In each pole of a 600 A, 240 V switch, this conductor joins the contact at the blade's pivot to one end of a 1.5 kg fuse; 1,200 are needed a year, for a 40 °C room. From the shaft's axis and the pole's mid-plane, with x along the pole, y to the front and z across, it stands on an insulating deck at y = -68.5 with 6.6 mm holes at x = -140 and -80, z = 27. Two contact fingers, 44 mm high about y = 0, grip it 6.35 mm apart about z = 0, with roots at x = -103 and rivets at (-92, ±11), and the blade's tail sweeps to x = -55; the fuse's body ends at x = -166 and its blade, 50.8 mm high about y = 8, lies against z = -3.2 as far as x = -109, clamped by M8 bolts at (-138, -22) and (-138, 38).

The fingers fix the plate: 6.35 mm thick and centred on the mid-plane. Copper ETP of that gauge is laser-cut and bent once into an angle, with the foot turned away from the fuse. The inside radius of 8 mm is 1.26 times the thickness. M6 threads in the foot are 6.35 mm deep, a full diameter, so the screws need no nuts.

Along x the post runs from -163 to -59. That keeps it 3 mm from the fuse's body and 4 mm from the sweeping tail.

The fuse pad is 50 mm wide and rises to y = 48, 10 mm above the upper clamp bolt. Beyond the pad the plate is cut down to y = 25, still 3 mm above the fingers, which saves about 70 g of copper (54 x 23 x 6.35 mm). At the rivet holes some 529 mm² remain, or 600 / 529 = 1.1 A/mm². Silver plating serves the fuse pad and the finger roots.

The model, in CadQuery:

```python
"""Fuse post."""

import cadquery as cq

T = 1.5
RECESS_Y = 50
FINGER_PAD = 61
RIVETS = [(11, -11), (11, 11)]
RIVET_HOLE = 5.1
AXIS_Y = 146
BAR, BAR_R = 6.35, 8  # 1/4 in copper
BASE_H = 26
DECK = RECESS_Y + T + BASE_H - AXIS_Y
FOOT_W = 39
FOOT_HOLE_Z = 27
TAIL_X = -42
TAIL_R = 55
FUSE_X = -241
FUSE_Y = 8
FUSE_GAP = 156
FUSE_PAD = 50
CLAMP_PITCH = 60
FUSE_CLAMPS = [FUSE_X + s * (FUSE_GAP + FUSE_PAD) / 2 for s in (1, -1)]
CLAMP_BOLT_Y, FUSE_TOP = [FUSE_Y + s * CLAMP_PITCH / 2 for s in (-1, 1)], FUSE_Y + CLAMP_PITCH / 2 + 10
FUSE_FEET = (-140, -80)


def post(x0, x1, top, feet):
    """A copper angle that stands on a base, with two tapped holes in its foot."""
    middle = (x0 + x1) / 2
    return (
        cq.Workplane("YZ", origin=(x0, 0, 0))
        .polyline([
            (DECK, FOOT_W),
            (DECK, -BAR / 2),
            (top, -BAR / 2),
            (top, BAR / 2),
            (DECK + BAR, BAR / 2),
            (DECK + BAR, FOOT_W),
        ])
        .close()
        .extrude(x1 - x0)
        .edges(cq.selectors.NearestToPointSelector((middle, DECK + BAR, BAR / 2)))
        .fillet(BAR_R)
        .edges(cq.selectors.NearestToPointSelector((middle, DECK, -BAR / 2)))
        .fillet(BAR_R + BAR)
        .copyWorkplane(cq.Workplane("XZ", origin=(0, DECK, 0)))
        .pushPoints([(x, FOOT_HOLE_Z) for x in feet])
        .hole(6)
    )


def fuse_pad(body, clamp, side, shoulder):
    """The pad that a fuse blade is bolted to; on one side of it the post is cut down to the shoulder."""
    edge = clamp + side * FUSE_PAD / 2
    notch = cq.Workplane("XY").box(100, 100, BAR).translate((edge + side * 50, shoulder + 50, 0))
    return (
        body.cut(notch)
        .copyWorkplane(cq.Workplane("XY", origin=(0, 0, BAR / 2)))
        .pushPoints([(clamp, y) for y in CLAMP_BOLT_Y])
        .hole(9)
    )


piece = post(FUSE_X + FUSE_GAP / 2, -TAIL_R - 4, FUSE_TOP, FUSE_FEET)
piece = fuse_pad(piece, FUSE_CLAMPS[0], 1, 25)
piece = (
    piece.copyWorkplane(cq.Workplane("XY", origin=(0, 0, BAR / 2)))
    .pushPoints([(TAIL_X - FINGER_PAD + x, y) for x, y in RIVETS])
    .hole(RIVET_HOLE)
)

result = piece
```
